We need the rear end of a servo motor's frame, 6,000 a year, tight to IP65 and good to 100 °C. Measure backward from its joint with the housing, y up, x to the right as seen from the housing.

- Housing: 118 H6 bore; M5 x 35 screws at (-34, 57.5) and each quarter turn.
- Bearing 20 x 42 x 12 from 12 to 24 mm, sliding, with 3 mm behind it for a wave spring. 220 N across; its ring must not creep.
- Brake, 90 mm across, back face at 11, three M4 screws on a 74 circle, 20 N m.
- Encoder: two M3 screws on a 58 circle, face at 32.
- Leads pass at 50.5 mm radius, left and right. A socket behind each, at 28, takes an M3 screw 17 mm to the side.
- M4 earth screw at 44 mm radius.
- Connector on top, centred at 29: 26 mm square, M3 screws 19.8 apart, 17 mm lead hole.
- Cover joint at 47, with a 117.92 mm spigot 4.5 long and M4 screws at (34, 57.5) and each quarter turn.

M8 mounting bolts pass the corners at (±51.3, ±51.3), 16 mm clear.

One wall can serve nearly everything here: brake in front, bearing in its hub, encoder behind. I make it 4 mm thick in A356, gravity die-cast, with four ribs from hub to rim.

The brake is centred in a register 1.5 mm deep, so its screws only clamp. The bearing seat is H6 to let the ring slide, and a groove in it holds an O-ring that stops creep when the aluminium is warm. The hub ends at 30 mm, 2 short of the encoder's face, so the encoder stands on its two bosses alone.

Two curved windows pass the leads, and a boss beside each takes the socket's screw. Under the connector the round room has a flat pad, which leaves about 9 mm of metal: enough for blind M3 threads that do not open a leak. The connector's seat is milled flat, about 1 mm into the drafted top. Spigot, joint face and bearing seat are turned together, because they line up the shaft.

CAD program (CadQuery, mm):

```python
"""Rear shield. Its joint with the housing is at z = 0 and z points forward, so what lies behind the joint has a negative z."""

import math
import cadquery as cq

FRAME = 130
FRONT_LENGTH = 27
HOUSING_LENGTH = 206
REAR_LENGTH = 47
NOTCH_AT, NOTCH_R, EDGE_R = 42, 9, 1.2  # the corner notches leave room for the mounting bolts
BORE = 118  # takes the stator and the three spigots
SPIGOT_D, SPIGOT_BORE, SPIGOT_LENGTH = BORE - 0.02, 111.5, 6  # the shields' spigots line up the bearings
COVER_SPIGOT = 4.5
GLAND_D = 115.7
GLAND_WIDTH = 2
GLAND_AT = 1.2
LEAD_IN = 0.5
STOCK = 1  # on turned faces
WALL = 4
INNER_RIB = 4
CAST_R = 1.5
LONG_DRAFT = 0.75
CORE_DRAFT = 2
CORED_D = 6.5  # for the cores that lighten the cover screws' ears from the front
REAR_SCREW_AT, COVER_SCREW_AT = (-34, 57.5), (34, 57.5)
CLEARANCE = {3: 3.4, 4: 4.5, 5: 5.5}
PITCH = {3: 0.5, 4: 0.7, 5: 0.8, 8: 1.25}
HEAD_DEPTH = 5.5
SHIELD_GRIP = FRONT_LENGTH - HEAD_DEPTH
REAR_COUNTERBORE = 9.5
COVER_THREAD = 10
HOUSING_X = -FRONT_LENGTH
REAR_X = HOUSING_X - HOUSING_LENGTH
REAR_BEARING = (20, 42, 12)
REAR_BEARING_X = -245
BRAKE_X, BRAKE_LENGTH = -214, 30
ENCODER_X = -265
SPRING_ROOM = 3
CREEP_DEPTH = 1.25  # an O-ring in each seat keeps the outer ring from creeping in the warm aluminium
REAR_WALL = BRAKE_X - BRAKE_LENGTH - REAR_X
REAR_SEAT_FLOOR = REAR_BEARING_X - REAR_BEARING[2] - SPRING_ROOM - REAR_X
ENCODER_FACE = ENCODER_X - REAR_X
REAR_HUB_END = ENCODER_FACE + 2  # the encoder's spring coupling stands on two bosses, clear of the hub
REAR_HUB_D, REAR_HUB_BORE, REGISTER_PLAY, REGISTER_DEPTH = 52, 30, 0.04, 1.5
REAR_ROOM_D, REAR_RIB_END, PAD_AT, BOSS_D = BORE - 2 * STOCK - 0.4, -24, 54.5, 9
WINDOW_R = 50.5
WINDOW_WIDTH = 8.6
WINDOW_ANGLE = 14
WINDOW_DRAFT = 3
EARTH_R, EARTH_ANGLE, EARTH_THREAD = 44, 135, 12.5
LUG_REACH = 17
LUG_FACE = -28
LUG_THREAD = 8.5
BRAKE_D = 90
BRAKE_CIRCLE = 74
ENCODER_CIRCLE = 58
ENCODER_THREAD = 11
SOCKET_X = -262
SOCKET_Z = SOCKET_X - REAR_X
BASE_SIDE = 26
BASE_HOLES = 19.8
BASE_THREAD = 6
WIRE_HOLE = 17
SEAT_DEPTH = 1.5  # the milled seat under the base
BUSH_SEAT_D = 18.4
BUSH_SEAT_DEPTH = 0.9
SEAT_HEIGHT = FRAME / 2 - SEAT_DEPTH


def slope(degrees):
    return math.tan(math.radians(degrees))


def polar(r, degrees):
    return r * math.cos(math.radians(degrees)), r * math.sin(math.radians(degrees))


def turned(point, degrees):
    """A point (x, y, ...) turned about the origin."""
    c, s = polar(1, degrees)
    return (point[0] * c - point[1] * s, point[0] * s + point[1] * c, *point[2:])


def pinwheel(point):
    return [turned(point, 90 * k) for k in range(4)]


def outline(points, plane=cq.Plane.named("XY")):
    """A face through corners (x, y) or (x, y, radius)."""
    face = cq.Face.makeFromWires(cq.Workplane().polyline([p[:2] for p in points]).close().val())
    for x, y, radius in [p for p in points if len(p) == 3]:
        corner = min(face.Vertices(), key=lambda v: math.dist(v.toTuple(), (x, y, 0)))
        face = face.fillet2D(radius, [corner])
    return face.moved(plane.location)


def revolved(points):
    """A round piece, from the corners (r, z) of its half section."""
    plane = cq.Plane.named("XZ")
    return cq.Workplane(plane, obj=outline(points, plane)).revolve(360, (0, 0, 0), (0, 1, 0))


def copies(body, points, z=0, plane="XY"):
    """The same body at several points of a plane."""
    places = cq.Workplane(plane).pushPoints([(*p, z) for p in points])
    return places.eachpoint(lambda loc: body.val().moved(loc), True)


def about_z(body, degrees):
    return body.rotate((0, 0, 0), (0, 0, 1), degrees)


def frame_outline():
    """The square with notched corners that runs from the flange to the cover."""
    side, notch = FRAME / 2, NOTCH_AT
    corner = [(side, notch, EDGE_R), (notch, notch, NOTCH_R), (notch, side, EDGE_R)]
    return outline([turned(p, 90 * k) for k in range(4) for p in corner])


def drafted(face, z, length, draft, tip_r=0.0):
    """A rib, boss or core that starts at z and narrows along its length, with a rounded tip."""
    body = cq.Workplane("XY", obj=face.translate(cq.Vector(0, 0, z))).extrude(length, taper=draft)
    if tip_r:
        body = body.faces(">Z" if length > 0 else "<Z").edges().fillet(tip_r)
    return body


def cone(d, z, length, draft=CORE_DRAFT, tip_r=CAST_R):
    """A round core or peg, d across at z."""
    tip = d / 2 - abs(length) * slope(draft)
    return revolved([(0, z), (d / 2, z), (tip, z + length, tip_r), (0, z + length)])


def spigot_line(face, length, way, d):
    """Corners (r, z) of a spigot with its O-ring gland, from the joint face to the tip."""
    r, gland = d / 2, GLAND_D / 2
    steps = [(r, 0), (r, GLAND_AT), (gland, GLAND_AT), (gland, GLAND_AT + GLAND_WIDTH), (r, GLAND_AT + GLAND_WIDTH),
             (r, length - LEAD_IN), (r - LEAD_IN, length)]
    return [(radius, face + way * z) for radius, z in steps]


def spigot_cut(face, length, way, d=SPIGOT_D):
    """What the lathe takes off round a spigot: joint face, spigot, gland and tip."""
    inner, tip, clear = SPIGOT_BORE / 2 - 1, face + way * length, face + way * (length + 2 * STOCK)
    return revolved([(FRAME, face), *spigot_line(face, length, way, d), (inner, tip), (inner, clear), (FRAME, clear)])


def cast_spigot(face, length, way):
    """Corners (r, z) of a spigot as cast, from outside to its bore."""
    root, tip = face + way * STOCK, face + way * (length + STOCK)
    return [(BORE / 2 + STOCK + 2, root), (BORE / 2 + STOCK + 0.2, root, CAST_R), (BORE / 2 + STOCK, tip), (SPIGOT_BORE / 2, tip)]


RING_JOIN = BORE / 2 - 1  # where a casting's round middle runs into its square outside


def drill_depth(size, thread):
    """How deep the tap drill's full diameter goes under a blind thread."""
    return round(thread + 2.5 * PITCH[size], 1)


def tapped_hole(size, thread, way):
    """A blind tapped hole from z = 0, with the tap drill's hole under it."""
    core, deep = (size - PITCH[size]) / 2, drill_depth(size, thread)
    steps = [(0, 0), (size / 2, 0), (size / 2, thread), (core, thread), (core, deep), (0, deep + core * slope(20))]
    return revolved([(r, way * z) for r, z in steps])


BRAKE_SCREWS = [polar(BRAKE_CIRCLE / 2, 30 + 120 * k) for k in range(3)]
ENCODER_SCREWS = [(ENCODER_CIRCLE / 2, 0), (-ENCODER_CIRCLE / 2, 0)]
EARTH_AT = polar(EARTH_R, EARTH_ANGLE)
BASE_SCREWS = pinwheel((BASE_HOLES / 2, BASE_HOLES / 2))
WINDOW_ANGLES = (180, 0)  # phase leads on one side, brake and sensor leads on the other
LUG_SCREWS = [turned((WINDOW_R, LUG_REACH), angle) for angle in WINDOW_ANGLES]
RECESS_END = COVER_SPIGOT + LEAD_IN - REAR_LENGTH
REGISTER_R, REGISTER_TOP = (BRAKE_D + REGISTER_PLAY) / 2, REAR_WALL + REGISTER_DEPTH
REAR_SEAT_R = REAR_BEARING[1] / 2
REAR_SEAT_LINE = [(REGISTER_R + 0.3, REGISTER_TOP), (REGISTER_R, REGISTER_TOP - 0.3), (REGISTER_R, REAR_WALL), (REAR_SEAT_R + LEAD_IN, REAR_WALL),
                  (REAR_SEAT_R, REAR_WALL - LEAD_IN), (REAR_SEAT_R, REAR_SEAT_FLOOR)]
REAR_CREEP_X = REAR_BEARING_X - REAR_BEARING[2] / 2
CORED_EAR_END = COVER_THREAD + 2 * WALL - REAR_LENGTH


def window(angle):
    """A way for leads through the bearing wall."""
    top, bottom = REGISTER_TOP + CAST_R + 0.5, REAR_WALL - WALL
    r = WINDOW_WIDTH / 2
    tip = r - (top - bottom) * slope(WINDOW_DRAFT)
    middle = (
        cq.Workplane("XZ")
        .polyline([(WINDOW_R - r, top), (WINDOW_R + r, top), (WINDOW_R + tip, bottom), (WINDOW_R - tip, bottom)])
        .close()
        .revolve(WINDOW_ANGLE, (0, 0, 0), (0, 1, 0))
    )
    end = (
        cq.Workplane("XZ")
        .polyline([(WINDOW_R, top), (WINDOW_R + r, top), (WINDOW_R + tip, bottom), (WINDOW_R, bottom)])
        .close()
        .revolve(180, (WINDOW_R, 0, 0), (WINDOW_R, 1, 0))
    )
    end = about_z(end, WINDOW_ANGLE / 2)
    slot = about_z(middle, -WINDOW_ANGLE / 2).union(end).union(end.mirror("XZ"))
    return about_z(slot, angle)


def rear_room():
    """The encoder room's mouth: round, with a flat pad under the connector."""
    r = REAR_ROOM_D / 2
    x = math.sqrt(r**2 - PAD_AT**2)
    mouth = cq.Workplane().moveTo(-x, PAD_AT).threePointArc((0, -r), (x, PAD_AT)).close()
    face = cq.Face.makeFromWires(mouth.val())
    return face.fillet2D(6, face.Vertices())


def boss(z, end):
    """A screw boss that stands backward on a wall at z, with a fillet round its foot."""
    r = BOSS_D / 2 + (z - end) * slope(CORE_DRAFT)
    return revolved([(0, z + 1), (r + 2, z + 1), (r + 2, z), (r, z, CAST_R), (BOSS_D / 2, end), (0, end)])


def rib(z, end, inner, outer, width=INNER_RIB):
    """A radial rib that stands backward on a wall at z, with fillets along its foot."""
    foot, tip = width / 2, width / 2 - (z - end) * slope(CORE_DRAFT)
    side = [(foot + 2, z + 1), (foot + 2, z), (foot, z, CAST_R), (tip, end, 1)]
    plane = cq.Plane.named("YZ", (inner, 0, 0))
    section = outline(side + [(-p[0], *p[1:]) for p in side[::-1]], plane)
    return cq.Workplane(plane, obj=section).extrude(outer - inner)


def rear_shield_casting():
    back, floor, hub_end = -REAR_LENGTH - STOCK, REAR_WALL - WALL, REAR_HUB_END
    seat = REAR_BEARING[1] / 2 - STOCK
    casting = (
        drafted(frame_outline(), STOCK, back - STOCK, LONG_DRAFT)
        .cut(cq.Workplane().cylinder(2 * abs(floor), RING_JOIN - 1))
        .cut(drafted(rear_room(), RECESS_END - STOCK, floor - RECESS_END + STOCK, 1.5, CAST_R))
        .cut(revolved([(0, back), (REAR_ROOM_D / 2 + 0.2, back), (REAR_ROOM_D / 2, RECESS_END - STOCK), (0, RECESS_END - STOCK)]))
        .union(revolved([
            (BORE / 2 + 1, floor), *cast_spigot(0, SPIGOT_LENGTH, 1), (SPIGOT_BORE / 2 - 0.6, REGISTER_TOP, CAST_R),
            (REGISTER_R - STOCK, REGISTER_TOP), (REGISTER_R - STOCK - 0.3, REAR_WALL + STOCK), (seat, REAR_WALL + STOCK),
            (seat - 0.6, REAR_SEAT_FLOOR + STOCK, CAST_R), (REAR_HUB_BORE / 2 + 0.2, REAR_SEAT_FLOOR + STOCK), (REAR_HUB_BORE / 2, hub_end),
            (REAR_HUB_D / 2, hub_end, CAST_R), (REAR_HUB_D / 2 + 0.6, floor, 2 * CAST_R)]))
    )
    wall_rib = rib(floor, REAR_RIB_END, REAR_HUB_D / 2 - 1, BORE / 2)
    for k in range(4):
        casting = casting.union(about_z(wall_rib, 45 + 90 * k))
    casting = casting.union(copies(boss(floor, ENCODER_FACE - STOCK), [*ENCODER_SCREWS, EARTH_AT]))
    casting = casting.union(copies(boss(floor, LUG_FACE), LUG_SCREWS))
    lug_rib = rib(floor, LUG_FACE + 0.5, math.hypot(WINDOW_R, LUG_REACH), BORE / 2, BOSS_D)
    for angle in WINDOW_ANGLES:
        casting = casting.union(about_z(lug_rib, angle + math.degrees(math.atan2(LUG_REACH, WINDOW_R))))
    for angle in WINDOW_ANGLES:
        casting = casting.cut(window(angle))
    return (
        casting
        .cut(copies(cone(REAR_COUNTERBORE - 2 * STOCK, back, -SHIELD_GRIP - STOCK - back, 1.5), pinwheel(REAR_SCREW_AT)))
        .cut(copies(cone(CORED_D + 2, STOCK, CORED_EAR_END - STOCK, 1.5), pinwheel(COVER_SCREW_AT)))
    )


SOCKET_PLANE = cq.Plane(origin=(0, SEAT_HEIGHT, SOCKET_Z), xDir=(1, 0, 0), normal=(0, 1, 0))
SEAT_SIDE, SEAT_R = BASE_SIDE + 1, 3.5

shield = (
    rear_shield_casting()
    .cut(spigot_cut(0, SPIGOT_LENGTH, 1))
    # brake register and bearing seat
    .cut(revolved([(0, REGISTER_TOP), *REAR_SEAT_LINE, (0, REAR_SEAT_FLOOR)]))
    .cut(cq.Workplane().cylinder(GLAND_WIDTH, REAR_SEAT_R + CREEP_DEPTH).translate((0, 0, REAR_CREEP_X - REAR_X)))
    # cover face and recess, the bosses for encoder and earth
    .cut(revolved([(0, -REAR_LENGTH - 2 * STOCK), (FRAME, -REAR_LENGTH - 2 * STOCK), (FRAME, -REAR_LENGTH),
                   (BORE / 2 + LEAD_IN, -REAR_LENGTH), (BORE / 2, 1 - REAR_LENGTH), (BORE / 2, RECESS_END), (WINDOW_R, RECESS_END),
                   (WINDOW_R, ENCODER_FACE), (0, ENCODER_FACE)]))
)

# seen from behind, so y is reversed
back = cq.Plane(origin=(0, 0, -REAR_LENGTH), xDir=(1, 0, 0), normal=(0, 0, -1))
shield = (
    shield.copyWorkplane(cq.Workplane(back))
    .pushPoints([(x, -y) for x, y in pinwheel(REAR_SCREW_AT)])
    .cboreHole(CLEARANCE[5], REAR_COUNTERBORE, REAR_LENGTH - SHIELD_GRIP)
)
shield = shield.cut(cq.Workplane().pushPoints(BRAKE_SCREWS).circle(CLEARANCE[4] / 2).extrude(REAR_LENGTH, both=True))
for places, z, size, thread in ((pinwheel(COVER_SCREW_AT), -REAR_LENGTH, 4, COVER_THREAD), (LUG_SCREWS, LUG_FACE, 3, LUG_THREAD),
                                (ENCODER_SCREWS, ENCODER_FACE, 3, ENCODER_THREAD), ([EARTH_AT], ENCODER_FACE, 4, EARTH_THREAD)):
    shield = shield.cut(copies(tapped_hole(size, thread, 1), places, z))

# connector seat
shield = (
    shield
    .cut(cq.Workplane(SOCKET_PLANE).rect(SEAT_SIDE, SEAT_SIDE).extrude(SEAT_DEPTH).edges("|Y").fillet(SEAT_R))
    .copyWorkplane(cq.Workplane(SOCKET_PLANE))
    .pushPoints([(0, 0)])
    .cboreHole(WIRE_HOLE, BUSH_SEAT_D, BUSH_SEAT_DEPTH, SEAT_HEIGHT - WINDOW_R)
    .cut(copies(tapped_hole(3, BASE_THREAD, -1), BASE_SCREWS, plane=SOCKET_PLANE))
)

result = shield
```
